We need a cam that opens a safety flap as a lift carrier comes level with its landing. It moves vertically past a steel pin, 12 mm in diameter, on a 3 kg flap that falls shut by its own weight.

Take the pin's centre with the flap open as the origin, x toward the cam, y up. The pin must be held there while the carrier is within 5 mm of level. With the flap shut, the pin lies at (28.5, -10.8) on one pair and (24.5, 10.2) on the other; one cam serves both. The carrier may also pass the landing, up or down, at 1 m/s.

The steel mounting face spans y = -44 to 89, and wheels run above that. An opposite face passes 19 mm in front of it; keep 3 mm clear. The pin ends 5 to 7 mm short of the mounting face. Another pin's path starts at x = 45, with its flap thrown 4 degrees past open. The place is dry and dusty, and nobody will grease it. 800 a year.

The pin has to be pushed aside by up to 28.5 mm, from above or below, without grease. Acetal slides dry on steel, and a flat profile can be milled from 15 mm sheet. That thickness leaves 4 mm to the opposite face and at least 7 mm of contact along the pin.

The crest is a flat 11 mm high, so the flap stays fully open through the 5 mm of levelling error. From it a ramp runs each way, 32 mm deep over 78 mm of height. This is 3.5 mm deeper than the pin's travel, so the pin always meets the slope and never the cam's end. At 22 degrees, a pass at 1 m/s would move a level-running pin sideways at 0.41 m/s. This one swings with its flap, and so also rises or falls; where it moves against the cam, it reaches 0.56 m/s.

The cam is 168 mm tall and 38 mm deep, and ends short of the wheels and, by 1 mm, of the other pin's path. Two M6 screws, 56 mm apart, hold it. They are countersunk, because the opposite face passes so close.

The model, in FreeCAD:

```python
"""Gate cam. X from its crest. It has a ramp of 22 degrees each way, so that the carrier can pass a landing."""

import FreeCAD as App
import Part
from FreeCAD import Vector

CAM_T = 15
CAM_W = 38
CAM_RISE = 32
CAM_CREST = 6
CAM_HALF = 84
CAM_SCREWS = [(26, -28), (26, 28)]
CLEAR = {3: 3.4, 4: 4.5, 5: 5.5, 6: 6.6, 8: 9, 10: 11, 12: 13}
DOWN = Vector(0, 0, -1)


def drill(shape, spots, into, d, depth, sink):
    """Holes from these spots. sink: the countersink's diameter."""
    for spot in spots:
        shape = shape.cut(Part.makeCylinder(d / 2, depth, spot, into))
        shape = shape.cut(Part.makeCone(sink / 2, d / 2, (sink - d) / 2, spot, into))
    return shape


def countersink(shape, spots, into, m, depth):
    return drill(shape, spots, into, CLEAR[m], depth, sink=2.24 * m)


def at_z(points, z=0):
    return [Vector(x, y, z) for x, y in points]


half = [(0, CAM_CREST), (CAM_RISE, CAM_HALF), (CAM_W, CAM_HALF)]
points = at_z([*half, *[(x, -y) for x, y in reversed(half)]])
cam = Part.Face(Part.makePolygon([*points, points[0]])).extrude(Vector(0, 0, CAM_T))
cam = cam.makeFillet(2.5, [e for e in cam.Edges if e.BoundBox.ZLength > CAM_T / 2])
cam = countersink(cam, at_z(CAM_SCREWS, CAM_T), DOWN, 6, CAM_T)

result = cam
Part.show(result)
```
